A watch needs a rear cover that a jeweller can take off with a case knife to change the cell.

Distances are rearward from a step on the zinc case, which is 26 mm across.

- Behind the step stands a spigot, 24.8 mm across. Three lips on it, each 20° long, measure 25.18 mm over their chrome, with crests from 0.37 to 0.52 mm and a 45° catch toward the step.
- A shelf at 1.4 mm carries a rubber ring, 23 mm bore and 0.6 mm cord, to be squeezed by about a sixth.
- A plastic spring inside presses on the cover's middle with 1 to 2 N.
- A notch in the step lets the knife in under the cover's edge.
- It goes on with a small hand press, and lies against clothing and skin. Splashes.
- 100,000 a year.

The three lips decide the shape: a thin skirt can bend outward over each lip and inward between them, so the cover snaps on without screws. It is a shallow cup, drawn from 0.4 mm quarter-hard stainless strip, which springs, resists sweat and needs no plating.

The cup is 25.8 mm across and 2.2 mm deep. Its rim stops 0.1 mm short of the step, and its inner floor lies at 1.9 mm. That leaves 0.5 mm for the 0.6 mm ring, a squeeze of a sixth. The corner is rounded to 0.6 mm inside for drawing.

Drawing alone cannot hold the catch, so a bead is bored inside the skirt at 25.06 mm, with a groove of 25.18 mm behind it. The bead catches each lip by 0.06 mm, and 0.3 mm of steel remains at the groove. The drawn bore is 25.0 mm, so only 0.03 mm a side is there to be cut, and it must be gauged. Closing force and any set in the skirt need first samples.

CAD program (CadQuery, mm):

```python
"""Back: z = 0 is its outer face, and z points toward the case, whose step lies at z = 2.3.

LIP_Z and BACK_Z are heights in the watch, where the step lies at -2; LIP_R is the lip before chroming.
"""

import cadquery as cq

LIP_R = 12.57
LIP_Z = -2.37
BACK_R, BACK_T, BACK_H, BACK_Z, BACK_BEND = 12.9, 0.4, 2.2, -4.3, 0.6
BEAD_R, GROOVE_R, GROOVE_W, BEAD_EDGE = 12.53, 12.59, 0.2, 0.05  # bored in the skirt; the chromed lips overlap the bead by 0.06
BEAD_H = LIP_Z + LIP_R - BEAD_R - BACK_Z  # where the bead's catch begins


def dish(inset, height=BACK_H):
    """What lies in front of the back's outer skin, less an inset; z = 0 is the outer face."""
    return (
        cq.Workplane("XY", origin=(0, 0, inset))
        .circle(BACK_R - inset)
        .extrude(height - inset)
        .faces("<Z")
        .edges()
        .fillet(BACK_BEND + BACK_T - inset)
    )


def skirt_profile():
    """Radius and height inside the skirt: along the bead, its catch, and a groove that runs out at the corner."""
    groove_h = BEAD_H + BEAD_R - GROOVE_R
    return [(BEAD_R + BEAD_EDGE, BACK_H), (BEAD_R, BACK_H - BEAD_EDGE), (BEAD_R, BEAD_H), (GROOVE_R, groove_h),
            (GROOVE_R, groove_h - GROOVE_W), (BACK_R - BACK_T, BACK_T + BACK_BEND)]


bore = (
    cq.Workplane("XZ")
    .polyline([*skirt_profile(), (0, BACK_T + BACK_BEND), (0, BACK_H)])
    .close()
    .revolve(360, (0, 0, 0), (0, 1, 0))
)

result = dish(0).cut(dish(BACK_T)).cut(bore)
```
